Two people sometimes have to lift our 90 kg trainer over a step, with one hand low on each side of its frame. Design the handhold. It stands on the upper edge of a painted steel box tube, 20 mm wide and 50 mm high with 2 mm walls, which lies 112 mm above the floor. Take the middle of the handhold's seat on that edge as datum: the flank of a battery box rises 64 mm inboard of it. The tube runs across the machine there.

If the whole machine hangs on the two handholds, each carries about 450 N, upwards or at an angle. A bare hand must fit without touching an edge. 120 a year, welded or bolted as you prefer.

A round rod has no edges to cut a hand, and bending makes it in one piece. I use 14 mm S235 rod, bent to a U and welded to the tube by both ends.

The legs stand 110 mm apart on their centres, which leaves 96 mm between them for four fingers and keeps the outside 2 mm short of the box. The grip's centre is 50 mm above the tube, so 43 mm stays free underneath for knuckles. Both bends have a 22 mm centreline radius and leave 66 mm of straight grip.

Strength is not the limit. Taken as a simple beam, 450 N at mid-span gives 450 × 110 / 4 = 12.4 N m, or 46 MPa in 14 mm rod. The same pull sideways, shared by two 50 mm legs, gives about 42 MPa. The diameter is therefore set by comfort in the hand.

The part in FreeCAD (millimetres):

```python
"""Grab handle."""

import math

import FreeCAD as App
import Part
from FreeCAD import Vector

GRAB_SPAN = 110
GRAB_H = 50
GRAB_D = 14
GRAB_R = 22

y = GRAB_SPAN / 2
c = GRAB_R * (1 - math.cos(math.radians(45)))  # inset of the bend's midpoint from the corner's sides

path = Part.Wire([
    Part.LineSegment(Vector(0, -y, 0), Vector(0, -y, GRAB_H - GRAB_R)).toShape(),
    Part.Arc(
        Vector(0, -y, GRAB_H - GRAB_R), Vector(0, -y + c, GRAB_H - c), Vector(0, -y + GRAB_R, GRAB_H)
    ).toShape(),
    Part.LineSegment(Vector(0, -y + GRAB_R, GRAB_H), Vector(0, y - GRAB_R, GRAB_H)).toShape(),
    Part.Arc(
        Vector(0, y - GRAB_R, GRAB_H), Vector(0, y - c, GRAB_H - c), Vector(0, y, GRAB_H - GRAB_R)
    ).toShape(),
    Part.LineSegment(Vector(0, y, GRAB_H - GRAB_R), Vector(0, y, 0)).toShape(),
])
section = Part.Wire([Part.Circle(Vector(0, -y, 0), Vector(0, 0, 1), GRAB_D / 2).toShape()])

result = path.makePipeShell([section], True, False)
Part.show(result)
```
